A 300 mm gate valve for water, steam up to 425 °C and condenser vacuum needs a seat for its wedge to slide on and seal against. Each valve has one on either side; at 300 valves a year that makes 600.

The cast steel body has a round pocket, 322 mm across and 10 mm deep. Its axis meets the pipe's axis in the sealing plane and drops 5° toward the pipe end. The pocket's flat floor lies 32 mm behind that plane. The 300 mm pipe bore must stay fully clear. The wedge's facing covers diameters 292 to 320 mm.

At 10 bar the line pushes with 75 kN. A stem thrust of 56 kN adds 56 / (sin 5° + 0.35 cos 5°) = 128 kN over both seats, so the worse one carries (128 + 75) / 2 = 102 kN. The joint to the body must be tight for good.

This seat must carry 102 kN, resist steam and leave the bore clear although it sits tilted. I turn it from 304 tube, which needs no corrosion-resistant overlay and can be seal-welded to the body from the bore.

Both ends are square to the axis. The pocket supplies the 5°, so the ring fits at any rotation. Its 32 mm length reaches from the pocket's floor to the sealing plane. The outside is 321.9 mm, 0.1 mm under the pocket, with a 1 mm chamfer to lead it in.

The bore is a cone, 301.5 mm at the seat and 307 mm at the floor. Over 32 mm the tilted axis drops 32 × sin 5° = 2.8 mm, so a straight 301.5 mm bore would stand about 2.6 mm into the passage.

The facing touches from 301.5 to 320 mm, which is 9,030 mm². The worst load then gives 102,000 / 9,030 = 11 MPa.

The model, in build123d:

```python
"""Seat ring."""

from build123d import *

DN = 300
SEAT_D = 322
SEAT_L = 32


def turned(outside, inside=None):
    """A solid about z. Both profiles rise, as (diameter, height) or (diameter, height, corner radius)."""
    outline = outside + (inside or [(0, outside[0][1]), (0, outside[-1][1])])[::-1]
    with BuildPart() as solid:
        with BuildSketch(Plane.XZ) as section:
            Polygon(*[(p[0] / 2, p[1]) for p in outline], align=None)
            for d, z, r in (p for p in outline if len(p) == 3):
                fillet(section.vertices().sort_by_distance((d / 2, z))[0], r)
        revolve(axis=Axis.Z)
    return solid.part


def plain(d, start, end):
    return [(d, start), (d, end)]


SEAT_RING = ([*plain(SEAT_D - 0.1, 0, SEAT_L - 1), (SEAT_D - 2.1, SEAT_L)], [(DN + 1.5, 0), (DN + 7, SEAT_L)])  # the cone keeps the full bore clear

result = turned(*SEAT_RING)
```
